This piece finishes the top of a robot's steel column, a 200 mm square tube with a 6 mm wall, and the arm's mounting block is screwed onto it.

All sizes are from the column's axis. The block is 220 mm square. Its four M12 screws lie on a 160 mm square and reach 16 mm below the block's underside. Cables and an air hose come up through the middle and go on into a 60 mm bore in the block.

Later a sheet cabinet is lowered over the column. Its roof has a 216 mm square opening, which ends up level with the top of your piece, so that must pass through.

The arm bends the joint with up to 1.5 kNm in any direction. We need 200 a year.

A plate welded on the tube's end gives the block a flat seat and carries the threads, since nobody can reach inside the column. S235 suits the tube.

Its width is caught between two needs. At 210 mm square it stands 5 mm proud of the tube all round, room for a fillet weld, and still passes the roof opening with 3 mm on each side.

When the arm bends the joint square to a side, two screws share 1,500 / 0.16 N, 4.7 kN each. Across a corner the lever is the diagonal, 226 mm, and one M12 alone takes 1,500 / 0.226 N, so the most that a screw pulls is 6.6 kN. The plate is 20 mm thick: the screws' 16 mm are fully in thread, with 4 mm to spare. The threads end 8 mm inside the tube's wall, so the pull has only a short way to the weld.

The 60 mm hole continues the block's bore without a step. The plate is laser cut, then drilled and tapped.

CAD program (FreeCAD, mm):

```python
"""Column head."""

import FreeCAD as App
import Part
from FreeCAD import Vector

COLUMN = 200
COLUMN_PLATE_T = 20
RISER_BOLTS = 160
RISER_BORE = 60
RISER_THREAD = 12  # M12, modelled at nominal diameter


def four(x):
    return [(i * x / 2, j * x / 2) for i, j in ((1, 1), (-1, 1), (-1, -1), (1, -1))]


def column_head_holes():
    riser = [Part.makeCylinder(RISER_THREAD / 2, COLUMN_PLATE_T, Vector(x, y, 0)) for x, y in four(RISER_BOLTS)]
    cables = Part.makeCylinder(RISER_BORE / 2, COLUMN_PLATE_T)
    return [*riser, cables]


w = COLUMN + 10
h = COLUMN + 10
t = COLUMN_PLATE_T
r = 8

piece = Part.makeBox(w, h, t, Vector(-w / 2, -h / 2, 0))
corners = [e for e in piece.Edges if e.BoundBox.ZLength > t / 2]
piece = piece.makeFillet(r, corners)

result = piece.cut(column_head_holes())
Part.show(result)
```
